Inside the twist lock of a tripod leg, this part grips the sliding tube when a collar pushes it into a taper, and frees it when the collar backs off.

Datum: the outer tube's end; plus is towards the foot.
- Sliding tube: carbon fibre, 25.4 mm.
- Taper: 10° half-angle, 26.9 mm at the datum, ending at +6.5 mm.
- Collar: bore 29.8 mm from +8 to +9.5 mm, groove 31 mm from +9.5 to +11.3 mm, then a 25.8 mm mouth. The groove must both push and pull the part, which goes in without tools.
- The collar advances with 150 N at the lightest twist; the tube must then hold 65 N. A quarter turn moves it back 0.5 mm.
- Drawn out, guides on the tube, 26.86 mm across, stop against this part's upper end.
- Wet, sandy, -20 to 40 °C.
- 6,000 a year.

It has to close on the tube and spring open again, so it is a wedge ring with one slit. Acetal is springy, slides well and hardly swells in water; it is injection moulded.

The outside follows the 10° taper from +1.5 mm, which gives 5 mm of contact. The bore is a straight 25.4 mm under all of it, so the grip is even. With friction of 0.2 and the tube free to follow the ring, 150 N becomes 150 / tan 21.3° = 385 N of squeeze, and that holds about 77 N.

A 30.6 mm flange sits in the collar's groove with 0.2 mm of end play, so a quarter turn draws the ring back 0.3 mm. To snap in, the flange must shrink 0.8 mm in diameter, or 2.5 mm round the ring. The slit, 3.5 mm narrowing to 3.2 mm, allows it.

The upper end is 1 mm thick and catches the guides. The bore's last part opens slightly as draft.

The part in FreeCAD (millimetres):

```python
"""Upper cone. A slit wedge ring that the collar drives between the taper and the sliding tube; its bore is straight under the whole taper.

The brief's datum, the outer tube's end, is at z = 16 here; plus z is towards the foot.
"""

import FreeCAD as App
import Part
from FreeCAD import Vector
from math import radians, tan

UPPER_D = 28.6
MIDDLE_D = 25.4
TUBE_WALL = 0.85
TUBE_SEAT = 16
SLEEVE_L = 22.5
TAPER = 10
GROOVE_END = 27.3
LIP_T = 2.2
CONE_AT, CONE_T, CONE_DRAFT, FLANGE_T, FLANGE_L, SLIT = 17.5, 2, 0.05, 2.6, 1.6, 3.5
THREAD = 33


def spun(*points):
    """A body of revolution about z, from the corners (radius, z) of its half section."""
    corners = [Vector(x, 0, z) for x, z in points]
    face = Part.Face(Part.makePolygon(corners + corners[:1]))
    return face.revolve(Vector(0, 0, 0), Vector(0, 0, 1), 360)


def rims(part, d, *heights):
    """The circular edges of diameter d at these heights."""
    return [
        e for e in part.Edges
        if isinstance(e.Curve, Part.Circle)
        and abs(2 * e.Curve.Radius - d) < 1e-3
        and any(abs(e.Curve.Center.z - z) < 1e-3 for z in heights)
    ]


def taper_r(z):
    """Radius of the conical seat."""
    return UPPER_D / 2 - TUBE_WALL + (z - TUBE_SEAT) * tan(radians(TAPER))


r, flange = MIDDLE_D / 2, GROOVE_END - FLANGE_L
neck = TUBE_SEAT + (r + CONE_T - taper_r(TUBE_SEAT)) / tan(radians(TAPER))
cone = spun((r, CONE_AT), (taper_r(CONE_AT), CONE_AT), (r + CONE_T, neck), (r + CONE_T, flange), (r + FLANGE_T, flange),
            (r + FLANGE_T, flange + FLANGE_L / 2), (r + CONE_T, GROOVE_END), (r + CONE_DRAFT, GROOVE_END), (r, SLEEVE_L))
cone = cone.makeFillet(LIP_T - CONE_T, rims(cone, 2 * (r + CONE_T), flange))

slit_top = SLIT - 2 * (GROOVE_END - CONE_AT) / tan(radians(89))
slit = Part.Face(Part.makePolygon([
    Vector(0, -SLIT / 2, CONE_AT),
    Vector(0, SLIT / 2, CONE_AT),
    Vector(0, slit_top / 2, GROOVE_END),
    Vector(0, -slit_top / 2, GROOVE_END),
    Vector(0, -SLIT / 2, CONE_AT),
])).extrude(Vector(THREAD, 0, 0))

result = cone.cut(slit)
Part.show(result)
```
